- Couples a 10 mm square steel shaft to the driving head of a breaker's rotary handle, and points to its position.
- Datum: the face that the centring spring pushes on, z upward. Spring: 47.6 mm outside, 3 mm wire, 123 N.
- The head's recess narrows from 35.6 mm at z −20 to 33.6 mm at its floor, z −34. On the floor stand four pairs of teeth, 7 mm high, outside a 13.5 mm bore, with 5.3 mm gaps at 45°, 135°, 225° and 315° from the pointer. The 225° gap is barred from 13 mm radius outward.
- A link screw, M6 × 13 with a 9 mm shoulder, stops against the sleeve at z −31.
- Must tilt 3° any way and go in 2 mm while driving.
- Shaft engaged at least 12 mm and clamped by an M6 × 12 set screw.
- Torque 10 N m, rarely 30 N m. Indoors; 30,000 a year.

Socket, teeth and pointer in one piece call for a die casting, so I use zinc, passivated yellow, parted under the flange. Threads are cut after casting.

Four teeth, 4 mm thick at their tips, run in the 5.3 mm gaps, and the 0.65 mm each side lets the sleeve tilt. Three reach 15.5 mm radius. The fourth stops at 11.5 mm to pass the bar, so the pointer can go on only one way. The teeth overlap the head's by 4 mm. If just two full teeth carry 30 N m, each takes about 1,000 N, because the play lets them touch only at their outer edge, 15 mm out. That is 9.5 mm from the stem. Even if all 16 mm of a tooth's height below the socket wall share the bending, it comes to 1,000 × 9.5 / (16 × 4² / 6), or 223 MPa, in a plain 4 mm tooth, which is about where die-cast zinc yields.

So only the lowest 7.5 mm of each tooth is 4 mm thick all the way in. The sleeve lands on the head's floor after 3 mm, with 7 mm of tooth in the gaps, so what lies higher never enters them. There the teeth are 6 mm thick out to 11 mm radius. The same 16 mm then have a second moment of (7.5 × 4³ + 8.5 × 6³) / 12, or 193 mm⁴, and the stress at the stem is 1,000 × 9.5 × 3 / 193, or 148 MPa. Where the thick part ends, 4 mm from the load, the 4 mm section bears 94 MPa. That leaves about a third in reserve for uneven sharing.

The shaft's seat is 15 mm deep under a funnel with 30° walls. It is 10.2 mm square at the floor, and draft opens it to 10.5 mm at the top. The set screw, in a lug behind, presses the shaft onto a rib opposite to take up that play in its own direction. Pockets cored from below, 9.5 mm wide to stay clear of the teeth's thick roots, thin the heavy places, and a ring under the flange centres the spring.

The model, in FreeCAD:

```python
"""Sleeve."""

import FreeCAD as App
import Part
from FreeCAD import Vector
from math import asin, atan2, cos, degrees, radians, sin, sqrt, tan

DRAFT = 0.6
WALL = 2.5
EDGE_R = 0.5
SEAM_DEEP = 0.15
CAST_DRAFT, CORE_DRAFT = 1, 1.5
FLANGE_D, FLANGE_T, FLAT_X = 47, 2.5, 21
SLEEVE_D, SLEEVE_H, SLEEVE_BLEND = 32, 20, 1.5
POINTER, POINTER_R = [(0, -5), (15.5, -5), (18.5, -3.2), (21.4, 0)], 1.3
LUG_X, LUG_W = -19, 11.5
MOUTH, MOUTH_DEEP, KEYWAY_W, KEYWAY_DEEP = 13.8, 15, 7, 0.8
SOCKET = 10.2
SOCKET_DEEP = 15
ANVIL_W, ANVIL_Z = 4, 14.5  # rib that backs the shaft opposite the set screw
LEAD_IN, FUNNEL_H = 30, 2.5  # slope of the rib's top and of the funnel over the seat
FIELD_W, FIELD_R, FIELD_DEEP, EJECTOR_R, EJECTOR_D = 8.4, 15, 0.5, 12.7, 4.3
SET_D = 6
SET_Z = 12.5
AXIAL_X, AXIAL_D, AXIAL_DRILL, AXIAL_THREAD, AXIAL_DEEP, AXIAL_SINK = 15, 4, 3.3, 8, 11, 5
POCKET_IN, POCKET_R, POCKET_W, POCKET_CORNER, POCKET_DEEP = 9.4, 14, 9.5, 1, [6, 17, 7, 17]  # cored from below; shallow under the tapped holes
TOOTH_T = 4
ROOT_T, ROOT_R, ROOT_L = 6, 11, 23.5  # the teeth's thick roots, which stay above the head's teeth
TOOTH_R = 15.5
STEM_D = 11
STEM_L = 31
ODD_TOOTH_R = 11.5  # one tooth is short, so that the pointer goes on one way only
SPIGOT_D = 40.6
SPIGOT_H = 3
LINK_D = 6
LINK_SINK = 6.4
SOCKET_Z = SLEEVE_H - MOUTH_DEEP - FUNNEL_H - SOCKET_DEEP
SET_DEEP, LINK_DEEP = -LUG_X - SOCKET / 2, STEM_L + SOCKET_Z
SET_MOUTH = Vector(LUG_X, 0, SET_Z)
AXIAL_MOUTH = Vector(AXIAL_X, 0, SLEEVE_H)
LINK_MOUTH = Vector(0, 0, -STEM_L)
ORIGIN, UP, DOWN = Vector(0, 0, 0), Vector(0, 0, 1), Vector(0, 0, -1)


def lean(height, draft=DRAFT):
    return height * tan(radians(draft))


def block(z, length, width, height, draft, x=0):
    """A rectangular block that rises (or sinks) from z and narrows by its draft."""
    inset = 2 * lean(abs(height), draft)
    end_length, end_width = length - inset, width - inset
    wedge = Part.makeWedge(
        -length / 2, 0, -width / 2, -end_width / 2, -end_length / 2,
        length / 2, abs(height), width / 2, end_width / 2, end_length / 2,
    )
    turn = 90 if height > 0 else -90
    return wedge.rotated(ORIGIN, Vector(1, 0, 0), turn).translated(Vector(x, 0, z))


def outline(corners, radius, z, bow=None):
    """Closed wire around corner centres (x, y, start angle, end angle); bow rounds the first side about the origin."""
    arcs = [Part.makeCircle(radius, Vector(x, y, z), UP, start, end) for x, y, start, end in corners]
    edges = []
    for i, arc in enumerate(arcs):
        start = arc.Vertexes[-1].Point
        end = arcs[(i + 1) % len(arcs)].Vertexes[0].Point
        edges.append(arc)
        if i == 0 and bow is not None:
            edges.append(Part.Arc(start, Vector(bow + radius, 0, z), end).toShape())
        else:
            edges.append(Part.makeLine(start, end))
    return Part.Wire(edges)


def sleeve_rib(corners, radius):
    """A rib that stands on the sleeve's flange, as high as the boss."""
    points = [*corners, *[(x, -y) for x, y in reversed(corners) if y]]
    rib = Part.makeBox(2 * FLANGE_D, 2 * FLANGE_D, SLEEVE_H - FLANGE_T, Vector(-FLANGE_D, -FLANGE_D, FLANGE_T))
    size = 4 * FLANGE_D
    waste = Part.makeBox(size, size, size, Vector(-size / 2, -size, -size / 2))
    waste = waste.rotated(ORIGIN, Vector(1, 0, 0), -CAST_DRAFT)
    for (x, y), (next_x, next_y) in zip(points, points[1:] + points[:1]):
        angle = degrees(atan2(next_y - y, next_x - x))
        rib = rib.cut(waste.rotated(ORIGIN, UP, angle).translated(Vector(x, y, FLANGE_T)))
    rib = rib.Solids[0]

    # The end at the axis is buried in the boss and stays sharp
    sides = [
        e
        for e in rib.Edges
        if abs(e.CenterOfMass.x) > 1 and FLANGE_T + 0.001 < e.CenterOfMass.z < SLEEVE_H - 0.001
    ]
    rib = rib.makeFillet(radius, sides)
    rim = [e for e in rib.Edges if abs(e.CenterOfMass.x) > 1 and e.CenterOfMass.z > SLEEVE_H - 0.001]
    return rib.makeFillet(EDGE_R, rim)


def round_edges(shape, radii):
    """The circular edges that have one of the radii."""
    return [
        e
        for e in shape.Edges
        if isinstance(e.Curve, Part.Circle) and any(abs(e.Curve.Radius - r) < 1e-5 for r in radii)
    ]


def countersunk(mouth, into, diameter, sink, depth):
    """Hole with a 90 degree countersink."""
    bore = Part.makeCylinder(diameter / 2, depth, mouth, into)
    return bore.fuse(Part.makeCone(sink / 2, 0, sink / 2, mouth, into))


def sleeve_casting():
    foot = SLEEVE_D / 2 + lean(SLEEVE_H - FLANGE_T, CAST_DRAFT)
    rim = FLANGE_D / 2 - lean(FLANGE_T, CAST_DRAFT)
    flange = Part.makeCone(FLANGE_D / 2, rim, FLANGE_T)
    boss = Part.makeCone(foot, SLEEVE_D / 2, SLEEVE_H - FLANGE_T, Vector(0, 0, FLANGE_T))
    sleeve = flange.fuse(boss)
    sleeve = sleeve.makeFillet(EDGE_R, round_edges(sleeve, [rim, SLEEVE_D / 2]))
    sleeve = sleeve.makeFillet(SLEEVE_BLEND, round_edges(sleeve, [foot]))
    sleeve = sleeve.cut(Part.makeBox(FLANGE_D, FLANGE_D, FLANGE_T, Vector(FLAT_X, -FLANGE_D / 2, 0)))

    # Pointer, and the lug of the set screw
    sleeve = sleeve.fuse(sleeve_rib(POINTER, POINTER_R))
    sleeve = sleeve.fuse(sleeve_rib([(LUG_X, -LUG_W / 2), (0, -LUG_W / 2)], SLEEVE_BLEND))

    # Ring that centres the spring
    outer, inner = SPIGOT_D / 2, SPIGOT_D / 2 - WALL
    ring = Part.makeCone(outer - EDGE_R, outer, SPIGOT_H, Vector(0, 0, -SPIGOT_H))
    ring = ring.cut(Part.makeCone(inner + EDGE_R, inner, SPIGOT_H, Vector(0, 0, -SPIGOT_H)))
    sleeve = sleeve.fuse(ring)

    # Stem, socket wall and the driving teeth
    sleeve = sleeve.fuse(
        Part.makeCone(STEM_D / 2, STEM_D / 2 + lean(STEM_L, CAST_DRAFT), STEM_L, Vector(0, 0, -STEM_L))
    )
    sleeve = sleeve.fuse(block(0, SOCKET + 2 * WALL, SOCKET + 2 * WALL, SOCKET_Z - WALL, CAST_DRAFT))
    for turn, back in [(45, ODD_TOOTH_R), (135, TOOTH_R)]:
        front_x, back_x, side = TOOTH_R - EDGE_R, EDGE_R - back, TOOTH_T / 2 - EDGE_R
        corners = [(front_x, -side, -90, 0), (front_x, side, 0, 90), (back_x, side, 90, 180), (back_x, -side, 180, 270)]
        tip = outline(corners, EDGE_R, -STEM_L)
        root = outline(corners, EDGE_R + lean(STEM_L), 0)
        tooth = Part.makeLoft([tip, root], True, True)
        sleeve = sleeve.fuse(tooth.rotated(ORIGIN, UP, turn))
        thick = block(-ROOT_L, 2 * ROOT_R, ROOT_T, ROOT_L, -DRAFT)
        sleeve = sleeve.fuse(thick.rotated(ORIGIN, UP, turn))
    half = POCKET_W / 2 - POCKET_CORNER
    bow = POCKET_R - POCKET_CORNER
    shoulder = sqrt(bow**2 - half**2)
    angle = degrees(asin(half / bow))
    inside = POCKET_IN + POCKET_CORNER
    pocket = [
        (shoulder, -half, -90, -angle),
        (shoulder, half, angle, 90),
        (inside, half, 90, 180),
        (inside, -half, 180, 270),
    ]
    for side, depth in enumerate(POCKET_DEEP):
        bottom = outline(pocket, POCKET_CORNER, 0, bow)
        top = outline(pocket, POCKET_CORNER - lean(depth, CORE_DRAFT), depth, bow)
        core = Part.makeLoft([bottom, top], True, True)
        sleeve = sleeve.cut(core.rotated(ORIGIN, UP, 90 * side))

    # Stepped socket: a square mouth with three keyways, a funnel, and the shaft's seat under it
    for at, length, width in [(0, MOUTH, MOUTH), (0, KEYWAY_W, MOUTH + 2 * KEYWAY_DEEP), (KEYWAY_DEEP + MOUTH / 4, MOUTH / 2, KEYWAY_W)]:
        sleeve = sleeve.cut(block(SLEEVE_H, length, width, -MOUTH_DEEP, CORE_DRAFT, x=at))
    throat = MOUTH - 2 * lean(MOUTH_DEEP, CORE_DRAFT)
    sleeve = sleeve.cut(block(SLEEVE_H - MOUTH_DEEP, throat, throat, -FUNNEL_H, LEAD_IN))
    seat_top = SOCKET_Z + SOCKET_DEEP
    low = SOCKET / 2 - lean(ANVIL_Z - seat_top, LEAD_IN)
    high = SOCKET / 2 + lean(SLEEVE_H - ANVIL_Z, LEAD_IN)
    anvil = block(seat_top, POCKET_IN, ANVIL_W, MOUTH_DEEP + FUNNEL_H, CORE_DRAFT, x=POCKET_IN / 2)
    slope = Part.makePolygon(
        [Vector(x, -ANVIL_W, z) for x, z in [(low, seat_top), (high, SLEEVE_H), (low, SLEEVE_H), (low, seat_top)]]
    )
    anvil = anvil.cut(Part.Face(slope).extrude(Vector(0, 2 * ANVIL_W, 0)))
    sleeve = sleeve.fuse(anvil)
    sleeve = sleeve.cut(block(SOCKET_Z, SOCKET, SOCKET, SLEEVE_H - SOCKET_Z, -DRAFT))

    # Four fields, and the marks of the ejector pins between them
    end = FIELD_R - FIELD_W / 2
    slot = outline([(end, 0, -90, 90), (-end, 0, 90, 270)], FIELD_W / 2, SLEEVE_H - FIELD_DEEP)
    field = Part.Face(slot).extrude(Vector(0, 0, FIELD_DEEP))
    for angle in (0, 90):
        sleeve = sleeve.cut(field.rotated(ORIGIN, UP, angle))
    for angle in (45, 135, 225, 315):
        x, y = EJECTOR_R * cos(radians(angle)), EJECTOR_R * sin(radians(angle))
        sleeve = sleeve.cut(Part.makeCylinder(EJECTOR_D / 2, SEAM_DEEP, Vector(x, y, SLEEVE_H - SEAM_DEEP)))
    return sleeve


result = sleeve_casting()
result = result.cut(Part.makeCylinder(SET_D / 2, SET_DEEP, SET_MOUTH, Vector(1, 0, 0)))
result = result.cut(countersunk(AXIAL_MOUTH, DOWN, AXIAL_D, AXIAL_SINK, AXIAL_THREAD))
result = result.cut(Part.makeCylinder(AXIAL_DRILL / 2, AXIAL_DEEP, AXIAL_MOUTH, DOWN))
result = result.cut(countersunk(LINK_MOUTH, UP, LINK_D, LINK_SINK, LINK_DEEP))
result = result.removeSplitter()
Part.show(result)
```
